The recessed middle panel of a sheet-steel switch case that hangs on a bus duct. It joins two end pans and carries the switch poles.

Datum: x from the load end, y forward from the pans' rear face, z from mid-height.
- Rear face at y = 50.
- Pan side walls at x = 250 and 850, running from y = 0 to 51.5; spot welded to this part.
- Top and bottom walls: inner faces at z = ±248.5, also spot welded. Their lips lie on the recess side of the pans' side walls, from y = 3 to 44.5, and reach in to z = ±232.
- Three pole bases at z = -150, 0 and 150, each on four M8 bolts: x = 634 and 705 on the pole's centre, x = 813 at 35 mm either side.
- Load base on eight M4 screws: x = 313 and 366 at z = ±225; x = 313 and 415 at z = ±62. Cables and fuses put up to 345 N on it.
- Indoors, painted; 400 a year, without press tools.

The panel has to be flat for the poles and offer a weldable edge on all four sides. I cut it from 1.5 mm DC01 by laser and fold it, which needs no tooling.

The two ends turn back toward the duct and lie against the pans' side walls, from y = 25 to the panel. That gives a lap wide enough for spot welds. The top and bottom edges turn the other way, 18 mm forward, and lie inside the walls. Since neighbouring flanges fold in opposite directions, they never meet at a corner. I also stop the end flanges at z = ±230, 2 mm short of the walls' lips, which lie on the same side walls.

The twelve pole holes are 9 mm for M8 and the eight load-base holes 4.5 mm for M4, so every screw has some play to line up with its moulded or routed base. The 345 N spreads over eight screws, about 43 N each, which this sheet carries without a stiffener. The part is powder coated after the case is welded.

The model, in CadQuery:

```python
"""Back."""

import cadquery as cq

HALF = 250
T, BEND = 1.5, 3  # sheet, bent at a radius of T; the outside radius
RECESS_X, RECESS_Y = (250, 850), 50
LIP = 18
LAP = 25
M4_HOLE = 4.5
AXIS_X = 744
POLE_PITCH = 150
BASE_BOLTS = [(-110, 0), (-39, 0), (69, -35), (69, 35)]
LOAD_SCREWS = [(x, z) for x in (313, 366) for z in (-225, 225)]
LOAD_SCREWS += [(x, z) for x in (313, 415) for z in (-62, 62)]  # between the poles

left, right = RECESS_X
width = right - left

# sheet with the lips at top and bottom
lip_length = width - 2 * BEND
lip_height = 2 * (HALF - T)
lips = (
    cq.Workplane(origin=(left + BEND, RECESS_Y, 0))
    .box(lip_length, LIP, lip_height, centered=(False, False, True))
    .edges("|X and <Y")
    .fillet(BEND)
)
lips_inside = (
    cq.Workplane(origin=(left + BEND, RECESS_Y + T, 0))
    .box(lip_length, LIP - T, lip_height - 2 * T, centered=(False, False, True))
    .edges("|X and <Y")
    .fillet(T)
)

# sheet with the laps at both sides
lap_depth = RECESS_Y + T - LAP
lap_height = 2 * (HALF - LIP - 2)
laps = (
    cq.Workplane(origin=(left, LAP, 0))
    .box(width, lap_depth, lap_height, centered=(False, False, True))
    .edges("|Z and >Y")
    .fillet(BEND)
)
laps_inside = (
    cq.Workplane(origin=(left + T, LAP, 0))
    .box(width - 2 * T, lap_depth - T, lap_height, centered=(False, False, True))
    .edges("|Z and >Y")
    .fillet(T)
)

result = (
    lips.cut(lips_inside)
    .union(laps.cut(laps_inside))
    .copyWorkplane(cq.Workplane("XZ"))
    .pushPoints([(AXIS_X + x, k * POLE_PITCH + z) for k in (-1, 0, 1) for x, z in BASE_BOLTS])
    .hole(9)
    .pushPoints(LOAD_SCREWS)
    .hole(M4_HOLE)
)
```
